A robot's tilting head hangs between two cheeks. A reducer drives it on the right; on the left it needs a journal, through which the head's cables also enter. The journal is a separate part, since the head must first be put between the cheeks.

Distances run outward from the arm's middle plane, along the tilt axis:
- Head: a 55 mm bore from 77 to its face at 95 mm.
- Left cheek: begins at 98 mm, with a 95 mm bore.
- Bearing: 60 x 95 x 18 mm, from 104 to 122 mm. Its inner ring must stay on the journal; the outer one floats.
- Cables: two leads, in a rubber bush for a 42 mm bore, 14 mm long.
- Load: 5.8 kN radially at peak, from the arm's roll drive and the weight of head and tool.
- 300 a year.

Because the head goes in first, this part must pass through the cheek's 95 mm bore. Its largest diameter is a 68 mm collar, so it slips through and is pressed into the head from outside.

- **Press seat:** 55.06 mm in the 55 mm bore, with a tapered start. The collar stops on the head's face.
- **Collar:** 9 mm thick, which brings the bearing's shoulder out to 104 mm.
- **Journal:** 60 mm, ground, 0.02 mm tight in the inner ring. A groove at 122 mm takes a circlip that keeps the ring on.
- **Bore:** 42 mm right through for the bush and the leads, chamfered at the outer end.

The weakest loaded section is at the head's face, 55 mm outside and 42 inside. The bearing's middle lies 18 mm away, so the stress is 5.8 kN × 18 mm/10.8 cm³ = 10 MPa. Plain C45 bar is ample. It is turned and bored, then both seats are ground.

The model, in CadQuery:

```python
"""Head trunnion."""

import cadquery as cq

LEAD = 1
PRESS = 0.06
BEARING_FIT = 0.02

LEFT_FACE = 126
WRIST_BEARING = (60, 95, 18)
HEAD_LEFT = 95
TRUNNION_FIT = 55
TRUNNION_BORE, TRUNNION_SPAN, TRUNNION_GROOVE, GROOVE_Y = 42, (80, 128), (57, 2.15), LEFT_FACE - 4  # for a DIN 471 circlip 60 x 2
WRIST_BEARING_Y, JOURNAL_R = GROOVE_Y - WRIST_BEARING[2], (WRIST_BEARING[0] + BEARING_FIT) / 2
HEAD_TRUNNION = [
    (TRUNNION_BORE / 2, TRUNNION_SPAN[0]),
    (TRUNNION_FIT / 2 - 1, TRUNNION_SPAN[0]),
    (TRUNNION_FIT / 2 + PRESS / 2, TRUNNION_SPAN[0] + 2),
    (TRUNNION_FIT / 2 + PRESS / 2, HEAD_LEFT),
    (34, HEAD_LEFT),
    (34, WRIST_BEARING_Y),
    (JOURNAL_R, WRIST_BEARING_Y),
    (JOURNAL_R, GROOVE_Y),
    (TRUNNION_GROOVE[0] / 2, GROOVE_Y),
    (TRUNNION_GROOVE[0] / 2, GROOVE_Y + TRUNNION_GROOVE[1]),
    (JOURNAL_R, GROOVE_Y + TRUNNION_GROOVE[1]),
    (JOURNAL_R, TRUNNION_SPAN[1] - 1),
    (WRIST_BEARING[0] / 2 - 1, TRUNNION_SPAN[1]),
    (TRUNNION_BORE / 2 + LEAD, TRUNNION_SPAN[1]),
    (TRUNNION_BORE / 2, TRUNNION_SPAN[1] - LEAD),
]

result = cq.Workplane("XZ").polyline(HEAD_TRUNNION).close().revolve(360, (0, 0, 0), (0, 1, 0))
```
